Something must keep a lathe tailstock's 12.67 mm spindle from turning while it slides, against 1.8 N·m from the nut that drives it, and serve as its forward stop. The spindle has a keyway 3 mm wide on its side, whose floor lies 1.5 mm from the axis over a 44 mm track and steps up to 3.2 mm at the track's rear end; at least 30 mm of sliding must remain. From outside, an 8 mm reamed hole runs square to the axis, from a 16 mm pad face 20 mm from the axis into the 12.7 mm bore, and an M4 set screw comes down on it 15.5 mm from the axis. The piece must come out for cleaning; it is oiled weekly, and 500 are made a year.

A round peg with a flat blade fits a plain reamed hole, and so spares the housing an internal slot. It is turned from 42CrMo4, the blade is milled, and the piece is blackened.

The blade is 2.94 mm thick, 0.06 mm under the keyway. At 7.5 mm long it still passes through the 8 mm hole, and leaves about 36 mm of sliding in the track. Its tip stands 1.7 mm from the axis: 0.2 mm off the track's floor, yet 1.5 mm below the step that has to hit it.

The torque puts about 450 N on the blade, 4 mm from the axis. Its root is 2.7 mm further out, so it bends to about 130 MPa.

An 11 mm head sets the depth on the pad. The set screw bears in a 6.5 mm neck, where its burrs cannot jam the peg in the hole.

The part in CadQuery (millimetres):

```python
"""Key. The origin lies on the pad face, 20 mm from the spindle's axis; z runs outward, y along the spindle."""

import cadquery as cq

SMALL_CHAMFER = 0.5
PAD_X = 20
KEYWAY_W = 3
TRACK_FLOOR = 1.5  # the keyway is deeper where the key runs, and the step is the forward stop
PEG_HOLE = 8
PEG_HEAD_D = 11
PEG_HEAD_H = 3
PEG_D, PEG_L = PEG_HOLE - 0.03, PAD_X - TRACK_FLOOR - 0.2
PEG_NECK_D, PEG_NECK_W, PEG_NECK_Z = 6.5, 5, 4.5
BLADE_W, BLADE_L, BLADE_H = KEYWAY_W - 0.06, 7.5, 5

head = (
    cq.Workplane("XY")
    .circle(PEG_HEAD_D / 2)
    .extrude(PEG_HEAD_H)
    .faces(">Z")
    .edges()
    .chamfer(SMALL_CHAMFER)
)
peg = cq.Workplane("XY").circle(PEG_D / 2).extrude(-(PEG_L - BLADE_H))
neck = (
    cq.Workplane("XY")
    .workplane(offset=-PEG_NECK_Z)
    .circle(PEG_D)
    .circle(PEG_NECK_D / 2)
    .extrude(PEG_NECK_W / 2, both=True)
)
blade = (
    cq.Workplane("XY")
    .workplane(offset=-PEG_L)
    .slot2D(BLADE_L, BLADE_W, 90)
    .extrude(BLADE_H)
)

result = head.union(peg).cut(neck).union(blade)
```
